- Lies between the two halves of a sliding contact carrier and sets the gap between facing contact blades.
- The blades must ride onto a fixed copper tongue 4 mm thick, whose edge is tapered to 2 mm. They should meet the taper, not the edge, and lift 0.5 mm on each side.
- When open, each of three blade packs a side rests on the strip with 43 N.
- Datum: middle pole. Both carrier halves run from x = -79.7 to 48 and are 18 mm wide. Each has pockets 12 mm wide and 11 deep; one begins at x = -49.5 and runs left, another at x = 11.5 and runs right.
- Screws of 2.9 mm join the halves at x = -44, 6 and 43.
- The drive pulls on one half only. If a blade on the other half welds, up to 780 N crosses the strip lengthwise.
- Arcs burn nearby. Make 24,000 a year.

The strip's thickness decides how the contacts meet. At 3 mm, the blades clear the tongue's 2 mm edge by 0.5 mm on each side, then climb its taper and lift 0.5 mm onto the 4 mm copper.

It is compression-moulded flat in BMC, which stays hard under the blades' steady pressure and does not melt near the arcs.

- **Keys:** two on each face, 3 x 11.8 mm and 2.5 high, enter the carrier's pockets with 0.1 mm of play. They bear on the pockets' inner ends, one for each direction, and line up both halves.
- **Screw holes:** 3.3 mm, which leaves 0.2 mm round each screw, so the strip bears on its keys before it touches a shank.
- **Weld case:** one key alone would see 780 N x 1.25 mm / 16 mm³ = 61 MPa in bending. Friction under the three screws takes part of that; a forced-opening test must confirm it.

The part in FreeCAD (millimetres):

```python
"""Carrier strip. Each blade rests on it when open, and lifts 0.5 mm off it onto the tongues. Its keys locate the carrier's two halves."""

import math

import FreeCAD as App
import Part
from FreeCAD import Vector

SIDES = (1, -1)
DRAFT = 0.5
SET_DRAFT = 1
PLAY = 0.3  # between moulded faces that slide
CLEAR = {2.2: 2.6, 2.9: 3.3, 3: 3.4, 3.5: 4, 4: 4.5, 4.2: 4.6, 6: 6.6}
DECK_LEFT = -91
DECK_WALL = 3
LAP = 2.5
BUFFER_T = 6
BUFFER_WALL = 5
BLADE_GAP = 3
CARRIER_LEFT = DECK_LEFT + BUFFER_WALL + BUFFER_T + PLAY
CARRIER_RIGHT = 48
CARRIER_HALF = 9
CARRIER_SCREWS = [(x, 0) for x in (-44, 6, 43)]
CARRIER_CORE = (5.5, 15)
CORE_HALF = 6


def rect(z, x0, x1, y0, y1, r):
    """Level rectangular wire with rounded corners."""
    corners = [(x1 - r, y1 - r), (x0 + r, y1 - r), (x0 + r, y0 + r), (x1 - r, y0 + r)]
    arcs = [
        Part.makeCircle(r, Vector(x, y, z), Vector(0, 0, 1), 90 * i, 90 * (i + 1))
        for i, (x, y) in enumerate(corners)
    ]
    edges = []
    for arc, following in zip(arcs, arcs[1:] + arcs[:1]):
        edges += [arc, Part.makeLine(arc.Vertexes[-1].Point, following.Vertexes[0].Point)]
    return Part.Wire(edges)


def drafted(z, x0, x1, y0, y1, r, amount, angle=DRAFT):
    """Rounded block that rises or descends from z, with walls that lean in by the draft angle."""
    inset = abs(amount) * math.tan(math.radians(angle))
    base = rect(z, x0, x1, y0, y1, r)
    end = rect(z + amount, x0 + inset, x1 - inset, y0 + inset, y1 - inset, r - inset)
    return Part.makeLoft([base, end], True, True)


def cored_holes(z, diameter, centres, amount):
    """Through holes that have their size at z and open toward the steel that forms them."""
    r = diameter / 2
    wide = r + amount * math.tan(math.radians(DRAFT))
    return [Part.makeCone(r, wide, amount, Vector(x, y, z)) for x, y in centres]


near, half = CARRIER_CORE[0] + 0.1, CORE_HALF - 0.1
strip = drafted(-BLADE_GAP / 2, CARRIER_LEFT, CARRIER_RIGHT, -CARRIER_HALF, CARRIER_HALF, 1.5, BLADE_GAP, SET_DRAFT)
keys = []
for way in SIDES:
    for (x, _), s in zip(CARRIER_SCREWS[:2], (-1, 1)):
        x0, x1 = sorted((x + s * near, x + s * (near + DECK_WALL)))
        keys.append(drafted(way * BLADE_GAP / 2, x0, x1, -half, half, 1.4, way * LAP, SET_DRAFT))
strip = strip.multiFuse(keys).removeSplitter()
strip = strip.cut(cored_holes(-BLADE_GAP / 2, CLEAR[2.9], CARRIER_SCREWS, BLADE_GAP))

result = strip
Part.show(result)
```
